Joins magnet ring, shaft and propeller hub of a drone's rotor motor. Heights are from the top of the upper bearing's inner ring (22.8 mm across), on the rotor's axis.

- Magnet ring: bore 144, outside 148 mm, top at +4; glued on.
- Shaft: 17.005 mm; its 24 mm head bears down at +20 and takes the lift.
- Hub plate: underside at +30, four M6 screws on a 52 mm square.
- Two blade bolts, 8 mm thick, hang to +17 at 50 mm radius, midway between those screws.
- Standing parts below: circlip lugs from 12.9 mm radius, to +1.5; bearing post from 17.5 to 21 mm radius, to +4; coils to 65 mm radius, to +2.
- Peak lift 525 N, torque 29 N m, 2,700 rpm.
- The coils need cooling air. Rain and spray.
- 40,000 a year.

One piece must hold three parts true to one axis and let air through. At 40,000 a year I die-cast it in A380 and turn only what locates: shaft bore and ring spigot in one chucking, so they run true together.

The spigot is 143.94 mm across and 5 mm deep, for the ring's 144 mm bore. Glue in the gap carries the torque: 29 / 0.072 = 403 N on about 2,000 mm², or 0.2 MPa. The 16.96 mm bore grips the shaft over 20 mm. The nose that meets the bearing is 22.4 mm across, inside the inner ring's edge and clear of the circlip's lugs.

Four posts, faced at +30, carry the hub. At 36.8 mm radius each takes 29 / 0.0368 / 4 = 197 N, or about 11 MPa at its foot. Ribs tie them to the middle. The top lies at +16, 1 mm under the blade bolts.

The web is about 3.5 mm thick, with eight drafted windows over the coils for air. Paint protects the casting.

The part in build123d (millimetres):

```python
"""Motor bell. Z points up the rotor's axis; the top of the upper bearing's inner ring, the brief's zero, lies at z = 76."""

from build123d import *

MOTOR_R = 74
BEARING_BORE = 17
BEARING_W = 10
BEARING_Z = (19, 66)
BEARING_TOP = BEARING_Z[1] + BEARING_W
RING_TOP = 80
RING_BORE_R = 72
BELL_TOP, BELL_HUB_TOP, SPIGOT_L = 92, 96, 5
BLADE_PIVOT = 50
BLADE_EYE_R = 18
HUB_Z = 106
PILLAR_D = 12
PILLAR_XY = BLADE_PIVOT - BLADE_EYE_R - PILLAR_D / 2
ON_FLOOR = (Align.CENTER, Align.CENTER, Align.MIN)
HANGING = (Align.CENTER, Align.CENTER, Align.MAX)


def level(z):
    return Plane.XY.offset(z)


def corners(size):
    return [(i * size[0] / 2, j * size[1] / 2) for i in (1, -1) for j in (1, -1)]


def outline(points, plane=Plane.XY, radius=0):
    """A polygon, with rounded corners if a radius is given."""
    points = list(points)
    turn = sum(a[0] * b[1] - b[0] * a[1] for a, b in zip(points, points[1:] + points[:1]))
    with BuildSketch(plane) as sketch:
        Polygon(*(points if turn > 0 else points[::-1]), align=None)
        if radius:
            fillet(sketch.vertices(), radius)
    return sketch.sketch


def panel(size, radius, plane=Plane.XY, at=(0, 0)):
    """A rectangle with rounded corners."""
    with BuildSketch(plane) as sketch:
        with Locations(at):
            RectangleRounded(size[0], size[1], radius)
    return sketch.sketch


def lathe(points, mode=Mode.ADD):
    """Revolves the half section (r, z) about Z."""
    revolve(outline(points, Plane.XZ), Axis.Z, mode=mode)


def holes(places, d, plane=Plane.XY, depth=None):
    """Holes square to the plane: right through, or down from it by a depth."""
    with Locations(plane), Locations(*places):
        Cylinder(d / 2, depth or 2000, align=HANGING if depth else Align.CENTER, mode=Mode.SUBTRACT)


def cones(places, z0, d0, z1, d1, mode=Mode.ADD):
    """Drafted bosses or cored holes, from z0 up to z1."""
    with Locations(*((x, y, z0) for x, y in places)):
        Cone(d0 / 2, d1 / 2, z1 - z0, align=ON_FLOOR, mode=mode)


PILLARS = corners((2 * PILLAR_XY, 2 * PILLAR_XY))


def vents(radius, size, count, z, start=0):
    """A ring of drafted windows, cut upward from z."""
    with BuildSketch(level(z)) as ring:
        with PolarLocations(radius, count, start):
            RectangleRounded(*size, 5)
    extrude(ring.sketch, 26, taper=3, mode=Mode.SUBTRACT)


BELL_RIM_TOP, BELL_NOSE_R, BELL_BORE = RING_TOP + 6, 11.2, BEARING_BORE - 0.04


def motor_bell_casting():
    """The vented cap of the rotor, with four posts for the propeller's hub."""
    low = RING_TOP - SPIGOT_L
    with BuildPart() as part:
        lathe([(8.1, BEARING_TOP - 0.5), (BELL_NOSE_R, BEARING_TOP - 0.5), (12, 84), (16, BELL_TOP - 3.5), (48, BELL_TOP - 3.5), (68.6, BELL_RIM_TOP - 2.2), (69.2, low), (RING_BORE_R + 0.4, low), (RING_BORE_R + 0.6, RING_TOP - 0.5),
               (MOTOR_R + 0.2, RING_TOP - 0.5), (MOTOR_R, BELL_RIM_TOP), (48, BELL_TOP), (14, BELL_TOP), (13.5, BELL_HUB_TOP), (7.5, BELL_HUB_TOP)])
        for k in range(4):
            extrude(Rot(0, 0, 45 + 90 * k) * panel((24, 4), 1.8, level(BELL_TOP), (23, 0)), 3.5, taper=5)
        cones(PILLARS, BELL_TOP, 14, HUB_Z + 0.5, 12.6)
        cones(PILLARS, BELL_TOP - 4, 4.6, HUB_Z - 2, 3.6, Mode.SUBTRACT)
        vents(58, (15, 28), 8, 78, 22.5)
    return part.part


bore = BELL_BORE / 2
with BuildPart() as part:
    add(motor_bell_casting())
    lathe([(0, 70), (20, 70), (20, BEARING_TOP), (bore + 0.3, BEARING_TOP), (bore, BEARING_TOP + 0.3), (bore, 100), (0, 100)], Mode.SUBTRACT)
    lathe([(RING_BORE_R - 0.53, RING_TOP - SPIGOT_L), (RING_BORE_R - 0.03, RING_TOP - SPIGOT_L + 0.5), (RING_BORE_R - 0.03, RING_TOP), (80, RING_TOP), (80, 70), (RING_BORE_R - 0.53, 70)], Mode.SUBTRACT)
    split(bisect_by=level(HUB_Z), keep=Keep.BOTTOM)
    holes(PILLARS, 6)

result = part.part
```
